A portable outdoor tennis ball feeder uses this part twice, upright as the hopper for at least 75 balls (up to 48 N) and upside down as the stand under 175 N; 20,000 are needed a year, and two must nest for packing. Measure from its small end and axis. That end enters a 266.8 mm bore, 18 mm deep, and as hopper rests on a ring of radius 126.2 to 128.4 with six pegs, 25.8 wide and 4 high, 20 degrees each side of three bearings 120 degrees apart; at those bearings M4 screw tips reach in to radius 129, 9 mm up. As stand it fits round a 250 mm spigot and turns above six claws at the same angles, 11 degrees long, reaching radius 129, with catch faces 2 mm from the seat; after 10.5 degrees a latch 19 mm wide, reaching radius 127.8, must drop into its flange and lock it. Height may be up to 380 mm and width 450.

Two jobs from one shape call for a plain taper and an end that serves both joints. It is injection moulded in a light-stabilised PP copolymer, light and tough, with a 1.8 mm wall; plain PP would turn brittle in the sun. The wall leans 10.5 degrees over a height of 345 mm, which gives about 28 litres and lets two cones nest some 26 mm apart.

The neck is straight for 18 mm and 265.6 mm across, 0.6 mm clear of its bore all round. An inward flange to radius 125.5 passes the spigot and gives the claws 3.5 mm of overlap; at 1.8 mm thick it has 0.2 mm of play above them. Six notches, 12 degrees wide and out to radius 129.5, take either pegs or claws, and one of them takes the latch.

The rim turns outward to 410 mm across, which stiffens the mouth and makes a broad foot. The three 5 mm screw holes lie across the mould's pull, so they are drilled afterwards.

CAD program (OpenSCAD, mm):

```openscad
// Cone. Either cone serves as hopper or stand: the notches take the pegs of the ring under the hopper, or pass the claws of the spigot in the stand.

$fn = 96;
TURN_FN = 240;

HEIGHT = 835;
DRAFT_DEG = 0.6;
DRAFT = tan(DRAFT_DEG);
REAR = 90;
CONE_H = 345;
CONE_LEAN = 10.5;
CONE_WALL = 1.8;
RIM_R = 205;
RIM_EDGE = 2.2;
RIM_LAND = 2;
RIM_SLOPE = 18;
FLARE_R = 5;
NECK_R = 132.8;
NECK_H = 18;
NECK_FLANGE_R = 125.5;
// notches in the flange, one each side of every hole
NOTCH_R = 129.5;
NOTCH_DEG = 12;
NOTCH_OFF = 20;
NECK_HOLE_D = 5;
HOPPER_Z = HEIGHT - CONE_H;
DRUM_Z = 321;
COLLAR_SCREWS = 3;
COLLAR_SCREW_Z = 178;
LEDGE_R = 122.4;

function unit(v) = v / norm(v);

// Points of the arc that rounds corner p between its neighbours a and b.
function rounded(a, p, b, r, steps = 8) =
    let (
        u = unit(a - p),
        v = unit(b - p),
        half = acos(u * v) / 2,
        sweep = 180 - 2 * half,
        centre = p + unit(u + v) * r / sin(half),
        first = p + u * r / tan(half) - centre,
        last = p + v * r / tan(half) - centre
    )
    [for (i = [0 : steps])
        centre + (first * sin(sweep * (1 - i / steps)) + last * sin(sweep * i / steps)) / sin(sweep)];

function xy(corner) = [corner[0], corner[1]];

// A face through (u, v) corners; a third number rounds that corner.
module outline(corners) {
    n = len(corners);
    polygon([
        for (i = [0 : n - 1])
            let (p = corners[i])
            each len(p) > 2
                ? rounded(xy(corners[(i + n - 1) % n]), xy(p), xy(corners[(i + 1) % n]), p[2])
                : [p]
    ]);
}

// A place on the wall: its Z points outward.
module radial(bearing, r, z) {
    rotate([0, 0, bearing]) translate([r, 0, z]) rotate([0, 90, 0]) children();
}

function neck_r(z) = NECK_R + (z - NECK_H) * (z < NECK_H ? DRAFT : tan(CONE_LEAN));

COLLAR_BEARINGS = [for (k = [0 : COLLAR_SCREWS - 1]) REAR + 360 / COLLAR_SCREWS * k];
NECK_HOLE_Z = DRUM_Z + COLLAR_SCREW_Z - HOPPER_Z;
drilled = true;

rise = tan(RIM_SLOPE);
knee = CONE_H - RIM_EDGE - (RIM_R - neck_r(CONE_H)) * rise;
inner_knee = CONE_H - (RIM_R - RIM_LAND - neck_r(CONE_H) + CONE_WALL) * rise;

module notch() {
    steps = 8;
    angles = [for (i = [0 : steps]) NOTCH_DEG * (i / steps - 0.5)];
    translate([0, 0, -1])
        linear_extrude(CONE_WALL + 2)
            offset(r = 1) offset(delta = -1)
                polygon(concat(
                    [for (a = angles) NOTCH_R * [cos(a), sin(a)]],
                    [for (a = angles) LEDGE_R * [cos(-a), sin(-a)]]
                ));
}

difference() {
    rotate_extrude($fn = TURN_FN)
        outline([
            [NECK_FLANGE_R, 0],
            [neck_r(0) - 0.7, 0],
            [neck_r(1), 1],
            [NECK_R, NECK_H],
            [neck_r(knee), knee, FLARE_R],
            [RIM_R - 0.5, CONE_H - RIM_EDGE],
            [RIM_R, CONE_H - RIM_EDGE + 0.7],
            [RIM_R, CONE_H - 0.5],
            [RIM_R - 0.5, CONE_H],
            [RIM_R - RIM_LAND, CONE_H],
            [neck_r(inner_knee) - CONE_WALL, inner_knee, FLARE_R + CONE_WALL],
            [NECK_R - CONE_WALL, NECK_H],
            [neck_r(CONE_WALL) - CONE_WALL, CONE_WALL + 0.5],
            [neck_r(0) - CONE_WALL - 0.5, CONE_WALL],
            [NECK_FLANGE_R, CONE_WALL]
        ]);

    for (bearing = COLLAR_BEARINGS, side = [1, -1])
        rotate([0, 0, bearing + side * NOTCH_OFF]) notch();

    if (drilled)
        for (bearing = COLLAR_BEARINGS)
            radial(bearing, neck_r(NECK_HOLE_Z), NECK_HOLE_Z)
                cylinder(h = 4 * CONE_WALL, d = NECK_HOLE_D, center = true);
}
```
